It closes the top of a jaw cylinder and houses the piston's spring. Datum: the cylinder body's top face, on the bore's axis; y to the rear.

- The 52 mm square body has a lip 43 mm across and 5.5 mm high round its 40 mm bore, with a 43 x 1.5 O-ring.
- M4 screws with 2.2 mm heads stand at x, y ±21.5.
- The raised piston stops against the cover at 6 mm. On it stands a spring 16.5 mm across, then 14.5 mm long, pushing with 23 N.
- Air at 6.5 bar arrives from the body at x −15.5, y 22, through a 3 x 1 O-ring, and must get above the piston.
- A carriage plate hangs 11 mm above the datum, with a 22.5 mm hole on the axis. In that hole there are 23 mm of height.
- Behind y 26 a blade slides past.
- 60 a year.

There are two ceilings: 11 mm over most of the cover and 23 mm on the axis. So it is an 8 mm plate, which leaves 0.8 mm above the screw heads, with a 22 mm boss that goes up through the carriage's hole. The spring sits in a 17.5 mm pocket inside the boss, under a 1.5 mm roof. The boss ends at 22 mm.

It is milled from 6061. A 44 mm recess takes the body's lip, with the O-ring's seat at its mouth. That leaves 2 mm of plate round the boss. Treated as a clamped disc it sees 0.75 × 0.65 × 22² / 2² = 59 MPa at full pressure, well under the alloy's yield.

The air rises through a small O-ring seat and crosses to the recess in a 2.3 mm hole drilled from the rear. A pressed ball shuts that hole. The rear edge is cut back 0.4 mm to clear the blade.

CAD program (build123d, mm):

```python
"""Clamp top cover."""

import math
from collections import namedtuple
from build123d import *

ROD_THREAD = 14
SEAT_DEPTH = 1.15
SMALL_SEAT = (5.4, 0.8)
BODY_W = 52
BODY_CORNER = 3.5
BODY_LIP_D, BODY_LIP_H, END_GAP = 43, 5.5, 0.5  # the gap lets the air round and over the lip to the piston
TOP_WAY = (-15.5, 22)
TOP_T, TOP_SCREW, BOSS_D, BOSS_H, TOP_RING, COVER_SET_BACK = 8, 21.5, 22, 14, 46.6, 0.4
SPRING_D = 16.5
SPRING_L = 14.5
G18, G14 = 9.73, 13.16  # ISO 228 pipe threads G1/8 and G1/4
PITCH = {3: 0.5, 4: 0.7, 5: 0.8, 6: 1, 8: 1.25, 10: 1.5, ROD_THREAD: 1, G18: 0.907, G14: 1.337}
DRILL_POINT = math.tan(math.radians(20))
LEAD_IN = 0.4
PRESS = -0.03
UP = (0, 0, 1)
RIGHT = (1, 0, 0)
FRONT = (0, -1, 0)
BACK = (0, 1, 0)
ON = (Align.CENTER, Align.CENTER, Align.MIN)
Drilling = namedtuple("Drilling", "kind at along d depth through", defaults=[False])


def square(half):
    return [(x, y) for x in (-half, half) for y in (-half, half)]


def pilot(hole):
    """Diameter and depth of the drill that goes ahead of a tap or a reamer."""
    if hole.kind == "tap":
        return round(hole.d - PITCH[hole.d] + 0.01, 1), hole.depth + (0 if hole.through else 1.5 * PITCH[hole.d] + 0.2)
    return round(hole.d - (0.2 if hole.d < 13 else 0.5), 1), hole.depth + (0 if hole.through else 0.7)


def hole_profile(hole):
    r = hole.d / 2
    if hole.kind == "sink":
        return [(0, 0), (r, 0), (0, r)]
    if hole.kind in ("seat", "groove"):
        return [(0, 0), (r, 0), (r, hole.depth), (0, hole.depth)]
    mouth = [(r + LEAD_IN, 0), (r, LEAD_IN)] if hole.kind in ("ream", "bore") else [(r, 0)]
    if hole.through or hole.kind == "bore":
        return [(0, 0), *mouth, (r, hole.depth), (0, hole.depth)]
    if hole.kind == "drill":
        return [(0, 0), *mouth, (r, hole.depth), (0, hole.depth + r * DRILL_POINT)]
    d, depth = pilot(hole)
    return [(0, 0), *mouth, (r, hole.depth), (d / 2, hole.depth), (d / 2, depth), (0, depth + d / 2 * DRILL_POINT)]


def turned(profile):
    """A body of revolution about z from (radius, height) points."""
    with BuildPart() as body:
        with BuildSketch(Plane.XZ):
            with BuildLine():
                Polyline(*profile, close=True)
            make_face()
        revolve(axis=Axis.Z)
    return body.part


def drill(holes):
    """Cuts a table of holes from the part that is being built."""
    for hole in holes:
        add(seat(hole.at, hole.along) * turned(hole_profile(hole)), mode=Mode.SUBTRACT)


def cut_square(width, corner):
    with BuildSketch() as face:
        Rectangle(width, width)
        chamfer(face.vertices(), corner)
    return face.sketch


def seat(at, way=UP):
    """The place of a part whose own z points that way."""
    return Location(Plane(at, x_dir=BACK if abs(way[0]) > 0.999 else Vector(RIGHT) - Vector(way).normalized() * Vector(way).normalized().X, z_dir=way))


BALL_D = 2.5
COVER_BACK, TOP_WAY_Z = BODY_W / 2 - COVER_SET_BACK, 3.5  # the cover stands back from the blade's way
TOP_COVER_HOLES = [
    Drilling("seat", (0, 0, 0), UP, TOP_RING, SEAT_DEPTH),
    Drilling("seat", (0, 0, 0), UP, BODY_LIP_D + 2 * END_GAP, BODY_LIP_H + END_GAP),
    Drilling("seat", (0, 0, 0), UP, SPRING_D + 1, BODY_LIP_H + END_GAP + SPRING_L),
    *[Drilling("drill", (x, y, 0), UP, 4.5, TOP_T, True) for x, y in square(TOP_SCREW)],
    # The closing air crosses to the bore; a pressed ball shuts the drilling
    Drilling("seat", (*TOP_WAY, 0), UP, *SMALL_SEAT),
    Drilling("drill", (*TOP_WAY, 0), UP, 2, TOP_WAY_Z),
    Drilling("ream", (TOP_WAY[0], COVER_BACK, TOP_WAY_Z), FRONT, BALL_D + PRESS, 2.8),
    Drilling("drill", (TOP_WAY[0], COVER_BACK, TOP_WAY_Z), FRONT, 2.3, 12),
]

plan = cut_square(BODY_W, BODY_CORNER)
with BuildPart() as cover:
    extrude(plan, TOP_T)
    split(bisect_by=Plane.XZ.offset(-COVER_BACK))
    chamfer(cover.edges().group_by(Axis.Z)[-1], 0.6)
    Cylinder(BOSS_D / 2, TOP_T + BOSS_H, align=ON)
    chamfer(cover.edges().group_by(Axis.Z)[-1], 0.8)
    drill(TOP_COVER_HOLES)

result = cover.part
```
